A hood on a forklift's console holds a small steering wheel and a battery gauge, turned toward a driver who stands to its right. Take the centre of a 200 mm hand hole in the flat console top as datum; the hood covers this hole, and the flat reaches 280 mm forward, 175 mm rearward, 180 mm left and 155 mm right. The wheel is 128 mm across. Its sensor, 56 mm wide and 28 mm deep, sits under the hood's wall on two M4 screws 44 mm apart, with a 12 mm shaft through the wall; the gauge measures 110 x 60 mm and has an M22 stem. Hands may lean on the hood with 200 N, indoors, and 40 are needed a year.

Forty a year cannot pay for an injection mould, so the hood is vacuum-formed from ABS over a simple tool and trimmed. Its walls lean 18° to leave the tool, and the corners are generous, 70 mm in plan and 26 mm round the top, so that the sheet does not thin out there. It still stretches to about 1.5 times its area, so it must start 5 mm thick to leave about 3.2 mm.

The top is 91 mm high at a ridge and falls 24° toward the driver. Wheel and gauge sit side by side on this slope, 140 mm apart. The sensor still clears the console. Its screws go in from above, before the wheel is fitted; the sensor itself and the gauge's nut are reached through the hand hole.

The foot measures 345 x 317 mm. It is glued to the console, and its 3.2 mm edge gives roughly 3,800 mm² of bond, so 200 N sideways is about 0.05 MPa. The shaft gets a 16 mm hole, the screws 4.5 mm and the gauge stem 22.3 mm, all drilled in a jig.

CAD program (CadQuery, mm):

```python
"""Instrument hood. x runs to the rear, y to the right, and z = 0 is the console's top; the hand hole's centre lies at x = 580, y = -235."""

import math
import cadquery as cq

CLEAR = {3: 3.4, 4: 4.5, 5: 5.5, 6: 6.6, 8: 9, 10: 11, 12: 13.5, 16: 17.5}
HOOD_X, HOOD_Y, HOOD_H, HOOD_WALL, HOOD_SLOPE = (405, 750), (-412, -95), 91, 3.2, 24
HOOD_RIDGE = -262
HELM_AT = (650, -172)
HELM_SCREWS = (-22, 22)
GAUGE_AT = (510, -192)
BUTTON_HOLE = 22.3


def hood_body(inset, foot):
    """The instrument hood: steep toward the outside, a long slope toward the standing place."""
    top, slope = HOOD_H - inset, math.radians(HOOD_SLOPE)
    ridge, toe = HOOD_RIDGE, HOOD_Y[1] + 40
    grow = -foot * math.tan(math.radians(18)) - inset / math.cos(math.radians(18))
    base = (
        cq.Sketch()
        .rect(HOOD_X[1] - HOOD_X[0] + 2 * grow, HOOD_Y[1] - HOOD_Y[0] + 2 * grow)
        .vertices()
        .fillet(70 + grow)
    )
    block = (
        cq.Workplane("XY", origin=(sum(HOOD_X) / 2, sum(HOOD_Y) / 2, foot))
        .placeSketch(base)
        .extrude(HOOD_H + 5 - foot, taper=18)
    )

    knee = ridge - inset * math.tan(slope / 2)
    leg = (80 - inset) * math.tan(slope / 2)
    profile = (
        cq.Workplane("YZ")
        .moveTo(HOOD_Y[0] - 40, foot)
        .lineTo(HOOD_Y[0] - 40, top)
        .lineTo(knee - leg, top)
        .tangentArcPoint((knee + leg * math.cos(slope), top - leg * math.sin(slope)), relative=False)
        .lineTo(toe, top - (toe - knee) * math.tan(slope))
        .lineTo(toe, foot)
        .close()
        .extrude(HOOD_X[1] + 40)
    )

    # the crown's rim, without the two straight edges where the knee's curve begins and ends
    return (
        block.intersect(profile)
        .faces()
        .filter(lambda f: f.normalAt().z > 0.6)
        .edges()
        .filter(lambda e: not (e.geomType() == "LINE" and abs(e.Center().y - knee) < leg + 2))
        .fillet(26 - inset)
    )


def on_hood(x, y):
    """A workplane on the hood's slope, z along its normal."""
    slope = math.radians(HOOD_SLOPE)
    origin = (x, y, HOOD_H - (y - HOOD_RIDGE) * math.tan(slope))
    return cq.Workplane(cq.Plane(origin, (1, 0, 0), (0, math.sin(slope), math.cos(slope))))


result = (
    hood_body(0, 0)
    .cut(hood_body(HOOD_WALL, -1))
    .copyWorkplane(on_hood(*HELM_AT))
    .pushPoints([(0, 0)])
    .hole(2 * 8, HOOD_WALL + 1)
    .copyWorkplane(on_hood(*HELM_AT))
    .pushPoints([(u, 0) for u in HELM_SCREWS])
    .hole(CLEAR[4], HOOD_WALL + 1)
    .copyWorkplane(on_hood(*GAUGE_AT))
    .pushPoints([(0, 0)])
    .hole(BUTTON_HOLE, HOOD_WALL + 1)
)
```
